A flat conveyor belt, 70 mm wide, drags over an aluminium beam and needs a low-friction bed between the two. The beam is 1980 mm long and 80 mm wide. Two slots run along its top, 20 mm either side of the middle: 8 mm wide at the mouth, behind lips 4.5 mm thick, and wider below. The belt's underside runs 2 mm above the beam. Cartons press on the bed with 300 N and, at a friction of 0.3, drag it toward one end with 90 N. Plates on the beam's ends close the slots up to 1 mm below its top. The hall is at 5 to 35 °C. Worn beds are changed on site, and 80 are needed a year.

HDPE slides well against a coated belt and is cheap to replace. The bed is a constant section, so it is cut from extruded strip with a saw.

The belt's line fixes the thickness at 2 mm. A width of 76 mm carries the 70 mm belt with 3 mm over on each side, and rounded top edges don't scrape it.

Below, two sprung legs for each slot snap behind the lips, so the strip needs no screws under the belt. Each leg is 1 mm thick and bends 0.6 mm over about 4.8 mm, a strain of 4%. The legs also meet the end plates, which take the 90 N drag.

HDPE grows far more than aluminium: from 20 to 35 °C, 1974 mm x 0.00016 x 15 = 4.7 mm. I therefore cut it to 1974 mm, 6 mm shorter than the beam, so that it can't buckle up into the belt.

CAD program (build123d, mm):

```python
"""Slide strip."""

from build123d import *

GRID = 40
HALF = GRID / 2
SLOT_W = 8
SLOT_LIP = 4.5
STRIP_GAP = 3  # at each end of a plastic strip, which grows more than its profile when warm
BARB, BARB_L, BARB_LEG, BARB_PLAY = 0.6, 2, 1, 0.3  # the two sprung legs for each slot behind a plastic strip
BEAM_L = 1980
PULLEY_D = 44
SLIDE_W, SLIDE_T, SLIDE_L = 76, PULLEY_D / 2 - HALF, BEAM_L - 2 * STRIP_GAP


def cells(count):
    return [GRID * (k - (count - 1) / 2) for k in range(count)]


def strip_section(width, thick, feet, mouth, lip, root=0):
    """A plastic strip that lies on y = 0, with two barbed legs for each slot; they spring from a groove as deep as root."""
    outer, inner, catch = mouth / 2 - 0.1, mouth / 2 - 0.1 - BARB_LEG, -lip - BARB_PLAY
    leg = [(inner, root), (inner, catch - BARB_L), (outer - 0.2, catch - BARB_L), (mouth / 2 + BARB, catch - 0.4), (mouth / 2 + BARB, catch), (outer, catch), (outer, root)]
    with BuildSketch() as section:
        Rectangle(width, thick, align=(Align.CENTER, Align.MIN))
        fillet(section.vertices().group_by(Axis.Y)[-1], thick / 2)
        with Locations(*[(x, 0) for x in feet]):
            if root:
                Rectangle(mouth + 2 * BARB_LEG, 2 * root, mode=Mode.SUBTRACT)
            Polygon(*leg, align=None)
            Polygon(*[(-x, y) for x, y in leg[::-1]], align=None)
    return section.sketch


def slide_section():
    return strip_section(SLIDE_W, SLIDE_T, cells(2), SLOT_W, SLOT_LIP)


section = slide_section()
length = SLIDE_L

with BuildPart() as bar:
    extrude(section, amount=length / 2, both=True)

result = bar.part
```
